A toy quadcopter shows its charge through a small pane in its back. The pane should hide the display when it is dark, and hold the display in place.

Datum: centre of the opening, top of the ledge that the pane lies on; z up, y toward the tail; mm.

- Opening in the shell: 11.1 x 12.6. The ledge is 1 thick, with a 9.4 x 10.9 hole. The shell is polypropylene, which glue does not hold.
- The shell's back, to be met flush, lies 2.5 above the ledge at the front edge and 1.5 at the rear, slightly crowned across.
- Display carrier: 11.6 x 13.1, 0.8 thick, directly under the ledge, with 1.4 holes at (1.5, -4.6) and (0, 4.6). Its digits, 8.8 x 7.6, reach z -0.2.
- Display mass 0.3 g; 1 m drops; permanent assembly is fine.
- 200,000 a year.

Glue is ruled out, so the pane has to hold itself and the display mechanically. It is injection moulded in tinted polycarbonate, which is clear enough for the digits and tough enough for drops.

Two 1.2 mm studs pass through the ledge's hole and the carrier's holes. Their ends are melted into heads 2.2 mm across and 0.55 mm thick. That clamps the ledge between pane and carrier, with no screws or extra parts. The studs are offset as the holes are, so the display fits only one way round.

The pane is 11 x 12.5 mm at its top, which leaves 0.05 mm all round, and its top follows the shell's crown. A solid pane would be up to 2.5 mm thick at the front and sink unevenly, so it is cored from below to 1.1 mm over the digits.

The pane's outer sides are up to 2.5 mm deep, and without draft they would drag in the mould. So they have 0.5 degrees, narrowing toward the ledge, which takes 0.02 mm off each side at the foot and leaves a gap of 0.07 mm there.

The model, in CadQuery:

```python
"""Display window. A tinted pane that lies flush in the fuselage's back. Its staked studs clamp the shell's ledge between pane and display; as moulded they are plain and longer.
The origin is the aircraft's: the brief's datum, the centre of the opening at the ledge's top, lies at (0, 16.8, 37.5) here."""

import math
import cadquery as cq

DRAFT = 0.6
CREASE_X, CREASE_TAPER = 11.7, 0.014
HULL_ROWS = [
    ((-26, 11), (-24, 12.2)),  # belly
    ((-38, 12.2), (-35, 14.8)),
    ((-46, 17.5), (-43.2, 19.4)),
    ((-49.2, 24), (-47.4, 24.4)),
    ((-49.8, 29), (-48.4, 29)),  # nose
    ((-48, 34), (-46.4, 33.4)),
    ((-40, 38.8), (-39, 37.4)),
    ((-25, 40.5), (-25, 39.1)),
    ((-1, 40.6), (-1, 39.2)),
    ((22, 39.1), (22, 37.3)),
    ((38, 37), (37, 34.4)),
    ((46.5, 33), (45, 31.2)),
    ((50, 26.8), (48.4, 26.8)),  # tail
    ((48.6, 19), (46.6, 19.6)),
    ((46.3, 12.7), (42.8, 14)),
    ((32, 11), (31, 12.2)),
]
WINDOW_W = 11
WINDOW_L = 12.5
WINDOW_Y = 16.8
WINDOW_Z = 37.5
PANE_T = 1.1
DISPLAY_Z = WINDOW_Z - 1
DISPLAY_T = 0.8
STUD_Y = 4.6
STUD_D = 1.2
STAKE_D = 2.2
STAKE_H = 0.55
STUDS = ((1.5, -STUD_Y), (0, STUD_Y))


def slope(degrees):
    return math.tan(math.radians(degrees))


def pin(d, root, tip, draft=DRAFT):
    """A round pin along z at each stud, d across at its tip."""
    length = abs(tip - root)
    cone = cq.Solid.makeCone(
        d / 2 + length * slope(draft), d / 2, length, cq.Vector(0, 0, root), cq.Vector(0, 0, tip - root)
    )
    return (
        cq.Workplane("XY", origin=(0, WINDOW_Y, 0))
        .pushPoints(STUDS)
        .eachpoint(lambda loc: cone.moved(loc), combine=False)
    )


def pad(width, length, root, tip, radius, draft=DRAFT):
    """A pad or pocket along z, centred on the window, that is width by length at its tip."""
    grow = abs(tip - root) * slope(draft)
    outline = cq.Sketch().rect(width + 2 * grow, length + 2 * grow).vertices().fillet(radius + grow)
    plane = cq.Plane((0, WINDOW_Y, root), (1, 0, 0), (0, 0, tip - root))
    return cq.Workplane(plane).placeSketch(outline).extrude(abs(tip - root), taper=draft)


def hull_section(column, x, taper):
    """One closed side profile of the fuselage."""
    run = [0]
    for a, b in zip(HULL_ROWS, HULL_ROWS[1:]):
        run.append(run[-1] + math.dist(a[1], b[1]))
    spots = [cq.Vector(x - taper * row[column][0], *row[column]) for row in HULL_ROWS]
    skin = cq.Edge.makeSpline(spots, tangents=[cq.Vector(taper, -1, 0)] * 2, parameters=run, scale=False)
    return cq.Wire.assembleEdges([skin, cq.Edge.makeLine(spots[-1], spots[0])])


# the fuselage's crowned middle, between the creases
hull = cq.Workplane(
    obj=cq.Solid.makeLoft(
        [
            hull_section(1, CREASE_X, CREASE_TAPER),
            hull_section(0, 0, 0),
            hull_section(1, -CREASE_X, -CREASE_TAPER),
        ]
    )
)

staked = True

seat = DISPLAY_Z - DISPLAY_T
# the sides narrow toward the ledge, to leave the mould
pane = pad(WINDOW_W - 0.04, WINDOW_L - 0.04, WINDOW_Z + 5, WINDOW_Z, 0.6, 0.5)
# cored to 1.1 over the digits; the end walls, where the studs stand, stay 1.6
core = pad(WINDOW_W - 2 * PANE_T, 2 * STUD_Y, WINDOW_Z - 0.5, 41, 1, 1).intersect(hull.translate((0, 0, -PANE_T)))

if staked:
    ends = pin(STAKE_D, seat, seat - STAKE_H)
else:
    ends = pin(STUD_D - 0.04, seat, seat - STAKE_H * (STAKE_D / (STUD_D - 0.02)) ** 2)

result = pane.cut(core).union(pin(STUD_D, 42, seat)).union(ends).intersect(hull)
```
